This link hangs the small displacer of a two-stage refrigerator under the large one, passes helium between them and carries the small one's seal. Below the large displacer's underside, the small one's top face lies at 37 mm, with an M30 x 1.5 thread that is free to 13 mm deep, where the link must hold down a filter disc 28.4 mm wide; above that underside a socket 20 mm wide and 26 mm deep is crossed by a 5 mm pin at 14 mm. The seal, two split rings 38 mm outside, 34 inside and 2.4 mm high over a 0.5 mm spring strip, must stay in a 38 mm bore that at the top of the 25 mm stroke ends 31 mm below the underside; the two cylinders are never quite in line, the pull is at most 250 N, the gas path at the cold end is 24 mm², and 400 links are needed a year.

Two cylinders that are slightly out of line would make a rigid pair of displacers rub. The link therefore hangs on its pin. Its neck is 19.8 mm in the 20 mm socket, the pin hole is 5.1 mm, and the shoulder stops 0.2 mm below the upper displacer.

The ring seat is at the lower end, 32 to 37 mm below that displacer. The rings so stay 1 mm inside the bore at the top of the stroke. The seat is open on one side until the link is screwed in, so the rings slip on without stretching.

The threaded plug is 13 mm long, so it meets the filter disc as the link seats on the small displacer. A recess in its end, 23 mm wide and 2 mm deep, spreads the gas over the disc and leaves a rim 2.5 mm wide to hold it down.

A 10 mm bore carries the gas. Where the pin crosses it, about 31 mm² stays open, still more than the 24 mm² at the cold end. The neck's wall is 4.9 mm, and the pin presses on it with 250 N / (2 × 4.9 × 5 mm) = 5 N/mm².

Phenolic laminate carries that and turns well. Epoxy secures the thread.

The part in build123d (millimetres):

```python
"""Displacer link, upright; z = 0 is the small displacer's top face, 37 mm below the large one's underside."""

from build123d import *

M30F = (30, 1.5)
SLIP = 0.1  # play of the hole on its pin
BORE_1 = 76
BORE_2 = 38
STATION_1_Z = 217
STATION_2_Z = 63
STATION_FLOOR = 12
FLOOR_1, FLOOR_2 = STATION_1_Z + STATION_FLOOR, STATION_2_Z + STATION_FLOOR
BODY_2_L = 117
PLAY_2 = 0.2
CAP_PLUG = 13
PLENUM = 2
RING_W = 5
RING_ROOM = 5.5
PLENUM_2 = 23
LINK_BORE = 10
PIN_D = 5
PIN_Z = 14
NECK_D = 20
NECK_L = 26
LINK_RISE = FLOOR_1 - FLOOR_2 - BODY_2_L
UP = (Align.CENTER, Align.CENTER, Align.MIN)
TO_RIGHT = Plane.YZ.location


def barrel(z, *steps, mode=Mode.ADD):
    """Round steps upward from z, each given as (diameter, height where it ends)."""
    for d, end in steps:
        with Locations((0, 0, z)):
            Cylinder(d / 2, end - z, align=UP, mode=mode)
        z = end


def bore(z, *steps):
    barrel(z, *steps, mode=Mode.SUBTRACT)


def holes(places, z, *steps):
    with Locations(*places):
        bore(z, *steps)


def bevel(size, *rims):
    """Chamfers the round edges given as (diameter, z)."""
    rounds = edges().filter_by(GeomType.CIRCLE)
    chamfer([e for e in rounds for d, z in rims if abs(2 * e.radius - d) + abs(e.arc_center.Z - z) < 0.001], size)


def pin_hole(z, d=PIN_D):
    holes([Pos(0, 0, z) * TO_RIGHT], -BORE_1 / 2, (d, BORE_1 / 2))


with BuildPart() as p:
    top = LINK_RISE + NECK_L - 1
    barrel(-CAP_PLUG, (M30F[0], -3), (27.7, 0), (BORE_2 - RING_ROOM, RING_W), (BORE_2 - PLAY_2, LINK_RISE - 0.2), (NECK_D - 0.2, top))
    bevel(1, (M30F[0], -CAP_PLUG), (NECK_D - 0.2, top))
    bore(-CAP_PLUG, (PLENUM_2, PLENUM - CAP_PLUG), (LINK_BORE, top))
    pin_hole(LINK_RISE + PIN_Z, PIN_D + SLIP)

result = p.part
```
